The vapour jets of a diffusion pump are slots between a sheet-metal neck and the skirt of the piece above. Small supports on each neck's rim set the height and width of the slot.

- Necks: 75, 180 and 240 mm outside radius, with three supports on each. One part should suit all.
- Rim: the top is flat for 10, from 18 to 8 inside the neck's outer face; the corner is then rounded by 8.
- Piece above: its underside lies 18 above the rim. Its skirt's bore is 5 outside the neck, with a 6 radius in the corner. The skirt is straight down to 16 below the rim, then flares.
- It must be centred within 0.5 and lift off freely.
- The support should block little of the slot, whose smallest area is 2,435 mm².
- Load: 200 N of clamping on each set of three, near 230 °C.
- Solvent washing.
- 540 a year.

This is a flat hook, laser cut from 3 mm sheet and stood on edge across the rim. On edge it blocks only 3 × 3 × 4.75 = 43 mm² of the smallest slot, or 1.8%. Being so narrow, it also fits any of the three neck radii without shaping: on the 75 radius the gap at its edges is 0.015.

The upper arm is 18 high and sets the passage over the rim. The leg hangs 14 down the outside of the neck, so it reaches 6 past the rounded corner to upright wall, and it can be welded on both faces. It stops 2 above the flare.

The leg is 4.75 wide in a 5 slot, which leaves 0.25 at each leg for the piece above to lift off freely. A 4.5 leg would not centre it closely enough: with 0.5 play at each of three legs it could shift 0.5 / cos 60° = 1.0 towards any one of them, twice what is allowed. At 4.75 the shift is held to 0.25 / cos 60° = 0.5. The leg's top outer corner is cut back by 7 to clear the 6 radius inside that piece; otherwise the piece would ride on its bend.

DC01, nickel plated, welds to the sheet necks. The clamp puts 67 N on the 3 × 10 that stands on the rim, or 2.2 MPa.

The model, in OpenSCAD:

```openscad
// Gap spacer, drawn lying flat: x is outward from the neck's outer face, y is up from the top of the rim.

$fn = 96;

JET_GAP = 5;
JET_LIFT = 18;
JET_LIP = 18;
JET_BEND = 6;
JET_PLAY = 0.25;  // at each leg; the piece above can shift by twice this
SPACER_T = 3;

out = JET_GAP - JET_PLAY;
bevel = JET_BEND + 1;

linear_extrude(height = SPACER_T)
    polygon([
        [-JET_LIP, 0],
        [0, 0],
        [0, -14],
        [out, -14],
        [out, JET_LIFT - bevel],
        [out - bevel, JET_LIFT],
        [-JET_LIP, JET_LIFT]
    ]);
```
